Job: one of a pair of wheels that guide a rubber track round its lower front corner. The pair runs outside the track's guide lugs. Measure outward from the track's middle.

- Lugs reach out to 42, and the track's edge is at 75.
- The track's inner face must run 65 mm from the axle's centre.
- The wheel turns on a sealed double-row ball bearing, 17 x 40 x 17.5, whose inner ring is clamped from 49 to 66.5.
- A fixed washer covers the bearing, out to 70. It is 25 mm across from 66.5 to 69, and 38 mm across over its last millimetre.
- On the inner side a fixed spacer of 24 mm diameter runs from the carrier's plate, at 40, to the inner ring.

Each wheel takes up to 930 N from the ground, plus side load in turns. It lives in mud and grit, and is hosed down. The bearing must be replaceable in a brigade workshop. We need 800 a year, and the robot is overweight, so spare every gram you sensibly can.

The wheel is turned from a sawn billet of 6061 and anodised. It is 130 mm across and 28 wide, from 45 to 73, which leaves 3 mm to the lugs and 2 to the track's edge.

The bearing goes in from outside against a 4 mm lip and is held by a circlip, so side load can't walk it out either way and a workshop can change it. Its seat is 0.02 mm tight. The same bore runs on outward round the 38 mm washer with 1 mm to spare, a narrow gap that keeps grit off the outer seal. The inner seal needs the same guard: a plain lip with a 35 mm bore would leave 5.5 mm open round the 24 mm spacer, and mud could pack in there. So the lip closes in to a 26 mm bore, which leaves 1 mm there too, with its bearing side cut back 0.5 mm inside 35 mm so that it touches only the outer ring.

To save weight the outer face is dished 18 mm deep between a 50 mm hub and a 7 mm rim. Six 24 mm holes go through the web, with 15 mm left between neighbours. The dish's corners are blended with 2 mm. That leaves a web 10 mm thick and a wheel of 420 g. A dish only 8 mm deep would leave a 20 mm web, more than the load needs, and weigh 160 g more. Even if all 930 N pushed sideways at the rim on a single 15 mm spoke, 31.2 mm from its narrowest place, it would see 116 MPa, and 6061-T6 yields at 240.

The part in CadQuery (millimetres):

```python
"""Lower wheel. z = 0 is its inner face, 45 from the track's middle, and z points outward."""

import cadquery as cq

TIGHT = 0.02
LOWER_R = 65
WHEEL_W = 28
WHEEL_RIM = 7
WHEEL_HUB = 50
WHEEL_DISH = 18
WHEEL_BLEND = 2
WHEEL_LIP = 4
LIP_BORE = 26  # 1 mm round the 24 mm spacer, to keep mud off the inner seal
LIP_RELIEF = 0.5  # keeps the lip off the seal and the inner ring
LOWER_HOLES = (39, 24)
B3203 = (17, 40, 17.5)
CLIP_40 = (42.5, 1.75, 3.9, 5.8)
CLIP_PLAY = 0.15


def half_section(*corners):
    """Half the section of a turned piece, from corners (diameter, z) or (diameter, z, chamfer)."""
    ring, points = [cq.Vector(c[0] / 2, c[1]) for c in corners], []
    for k, (corner, here) in enumerate(zip(corners, ring)):
        if len(corner) > 2:
            points += [here + (ring[n % len(ring)] - here).normalized() * corner[2] for n in (k - 1, k + 1)]
        else:
            points.append(here)
    return cq.Workplane("XZ").polyline(points).close()


def wheel_section(radius, bearing, clip, lip, tight):
    """One wheel of a pair that runs outside the lugs. Its bearing goes in from the top, against a lip, behind a circlip."""
    seat, groove = bearing[1] - tight, lip + bearing[2]
    groove_top = groove + clip[1] + CLIP_PLAY
    return half_section(
        (LIP_BORE, 0),
        (2 * radius, 0, 1.5),
        (2 * radius, WHEEL_W, 1.5),
        (seat, WHEEL_W, 1),
        (seat, groove_top),
        (clip[0], groove_top),
        (clip[0], groove),
        (seat, groove),
        (seat, lip),
        (seat - 5, lip),
        (seat - 5, lip - LIP_RELIEF),
        (LIP_BORE, lip - LIP_RELIEF),
    )


radius = LOWER_R
holes = LOWER_HOLES

dish = (
    cq.Workplane("XY", origin=(0, 0, WHEEL_W))
    .circle(radius - WHEEL_RIM)
    .circle(WHEEL_HUB / 2)
    .extrude(-WHEEL_DISH)
    .faces("<Z")
    .edges()
    .fillet(WHEEL_BLEND)
)

wheel = (
    wheel_section(radius, B3203, CLIP_40, WHEEL_LIP, TIGHT)
    .revolve(360, (0, 0, 0), (0, 1, 0))
    .cut(dish)
    .copyWorkplane(cq.Workplane("XY", origin=(0, 0, WHEEL_W)))
    .polarArray(holes[0], 0, 360, 6)
    .hole(holes[1])
)

result = wheel
```
